A feeder's stand has two tubes, each with a lead screw beside it. We need the piece that closes the tube's end and carries the screw. The same piece must serve both tubes, one upright and one level, so 800 are needed a year.

Measure from the tube's end face, outward positive.

- Tube: 54.96 mm outside.
- Screw: parallel to the tube, 56 mm from its axis, with a plain 13.94 mm journal. A 24 mm collar stops it on the inner side. A handwheel with a 37 mm hub turns on a 28 mm washer on the outer side.
- The bracket may cover at most 25 mm of the tube, since a clamp slides up to it.

The screw pulls with up to 600 N toward the tube. It is turned by hand, in dust, and needs grease.

The pull of 600 N acts 56 mm off the tube, so it tips the bracket with 34 N·m. A deep socket has to resist that.

It is an iron sand casting, bored in two places. The outline is a plain belt round both axes, 36 mm in radius at the tube and 19 mm at the screw, which draws easily from the sand.

The socket is 55 mm across and covers 18 mm of the tube. Its 6 mm floor lies on the tube's end and takes the pull directly. Two M8 set screws at right angles push the tube against the far wall and take out the play.

Round the screw a boss raises the thickness from 24 to 38 mm. That gives the journal a longer bearing and the wheel's washer a face of its own. An M6 hole for a grease nipple leads into the bore.

CAD program (build123d, mm):

```python
"""End bracket. The tube's axis is x = y = 0, and z points outward from the socket's mouth; the tube's end face, from which the brief measures, is at z = 18."""

import math
from functools import cache
from build123d import *

SAND_DRAFT = 1.5
TUBE_D = 55
SCREW_GAP = 56
LEAD_JOURNAL = 14
BRACKET_T, BRACKET_BOSS, BRACKET_SOCKET = 24, 38, 18
CAST_EDGE = 2.5
CUT = Mode.SUBTRACT


def polar(r, angle, centre=(0, 0)):
    return (centre[0] + r * math.cos(math.radians(angle)), centre[1] + r * math.sin(math.radians(angle)))


def bearing_of(a, b):
    return math.degrees(math.atan2(b[1] - a[1], b[0] - a[0]))


def across(x):
    """The plane at x; a sketch on it is in y and z."""
    return Plane.YZ.offset(x)


def along(y):
    """The plane at y; a sketch on it is in x and z, and it faces -y."""
    return Plane.XZ.offset(-y)


def level(z):
    return Plane.XY.offset(z)


def belt(circles, plane=Plane.XY, grow=0):
    """The outline that a belt takes round circles (x, y, r), listed anticlockwise."""
    circles = [(x, y, r + grow) for x, y, r in circles]
    ways = [bearing_of(a, b) - math.degrees(math.acos((a[2] - b[2]) / math.dist(a[:2], b[:2]))) for a, b in zip(circles, circles[1:] + circles[:1])]
    with BuildSketch(plane) as sketch:
        with BuildLine():
            for k, c in enumerate(circles):
                after, wrap = circles[(k + 1) % len(circles)], (ways[k] - ways[k - 1]) % 360
                ThreePointArc(*[polar(c[2], ways[k - 1] + wrap * f, c) for f in (0, 0.5, 1)])
                Line(polar(c[2], ways[k], c), polar(after[2], ways[k], after))
        make_face()
    return sketch.sketch


def discs(centres, d, plane=Plane.XY):
    with BuildSketch(plane) as sketch:
        with Locations(*centres):
            Circle(d / 2)
    return sketch.sketch


def cast_block(sketch, high, edge):
    """A drafted block of a casting, up or down from its sketch, with its far edges rounded."""
    with BuildPart() as part:
        extrude(sketch, high, taper=SAND_DRAFT)
        fillet(part.edges().group_by(Axis.Z)[-1 if high > 0 else 0], edge)
    return part.part


@cache
def bracket_casting():
    with BuildPart() as bracket:
        add(cast_block(belt([(0, 0, 36), (SCREW_GAP, 0, 19)]), BRACKET_T, CAST_EDGE))
        extrude(discs([(SCREW_GAP, 0)], 37, level(BRACKET_T - 3)), BRACKET_BOSS - BRACKET_T + 3, taper=SAND_DRAFT)
    return bracket.part


BRACKET_SET_Z, BRACKET_NIPPLE_Z = 9, 17

with BuildPart() as bracket:
    add(bracket_casting())
    extrude(discs([(0, 0)], TUBE_D), BRACKET_SOCKET, mode=CUT)
    extrude(discs([(SCREW_GAP, 0)], LEAD_JOURNAL), BRACKET_BOSS, mode=CUT)
    for plane in (along(0), across(0)):
        extrude(discs([(0, BRACKET_SET_Z)], 8, plane), -40, mode=CUT)  # M8 for a set screw
    extrude(discs([(0, BRACKET_NIPPLE_Z)], 6, across(SCREW_GAP)), 25, mode=CUT)  # M6 for the nipple

result = bracket.part
```
